On a bath grab rail the inner jaw plate must lie flat on walls that slope. This part joins that plate to the arm that carries it, and lets it rock. Datum: the pivot's axis.

- Arm: 25 mm square, vertical, crossed by an M8 x 45 bolt with a lock nut 9.2 mm high. A 1 mm nylon washer, 16 mm across, lies each side of the arm.
- The arm ends 25 mm below the pivot, with edges rounded to 1.6 mm.
- Jaw plate: 125 x 80 x 3 mm, its centre 7 mm below the pivot, joined to the front of this part.
- Rocking: at least 8° each way, with stops.
- Reach from pivot to the plate's back: 25 mm at most, since the arm stands inside the bath.
- Load: 2800 N from the plate to the bolt.
- Coated 0.08 mm thick; constantly wet.
- 30,000 a year.

A channel round the arm takes the bolt in two cheeks and gives a flat web to weld the plate to. Pressed from 3 mm S235 it is enough: the cheeks bear on the bolt at 2800 / (2 x 3 x 8) = 58 MPa.

Inside it is 28 mm wide, for arm, washers and 0.5 mm a side before coating. Over the cheeks it is 34 mm, so the M8 x 45 bolt fills the lock nut.

The web's inner face stands 17.5 mm from the pivot, 5 mm clear of the arm. With a height of 54 mm, its top edge touches the arm at about 10°, and the other way the web meets the arm's lower edge at about 13°. The plate's back is then 20.5 mm from the pivot.

The cheeks reach 13 mm behind the pivot, leaving 8.75 mm of metal behind the 8.5 mm holes. A progressive die pierces both holes at one station, which keeps them in line, and folds the cheeks at 3 mm inner radius.

The model, in CadQuery:

```python
"""Jaw bracket. A channel round the drop arm; its origin is on the pivot."""

import cadquery as cq

SLIDER = 25
PLATE_T = 3
PIVOT_HOLE_D = 8.5  # for the M8 bolt
PIVOT_WASHER = (8.4, 16, 1)  # bore, outside, thickness
ROCK_GAP = 5  # between bracket and drop arm
BRACKET_H = 54  # its whole height, along the arm
PIVOT_PLAY = 0.5  # a side, before coating
BRACKET_IN = SLIDER + 2 * (PIVOT_WASHER[2] + PIVOT_PLAY)
BRACKET_BEND_R = 3
BRACKET_CORNER_R = 3
BRACKET_BEHIND = 13  # cheeks reach so far behind the pivot
WEB_X = SLIDER / 2 + ROCK_GAP  # from the pivot to the inside of the bracket's web

inside = (
    cq.Workplane("XY", origin=(-BRACKET_BEHIND, 0, 0))
    .box(BRACKET_BEHIND + WEB_X, BRACKET_IN, BRACKET_H, centered=(False, True, True))
    .edges("|Z and >X")
    .fillet(BRACKET_BEND_R)
)
pivot_hole = cq.Workplane("XZ").circle(PIVOT_HOLE_D / 2).extrude(BRACKET_IN, both=True)

bracket = (
    cq.Workplane("XY", origin=(-BRACKET_BEHIND, 0, 0))
    .box(
        BRACKET_BEHIND + WEB_X + PLATE_T,
        BRACKET_IN + 2 * PLATE_T,
        BRACKET_H,
        centered=(False, True, True),
    )
    .edges("|Z and >X")
    .fillet(BRACKET_BEND_R + PLATE_T)
    .cut(inside)
    .edges("|Y and <X")
    .fillet(BRACKET_CORNER_R)
    .cut(pivot_hole)
)

result = bracket
```
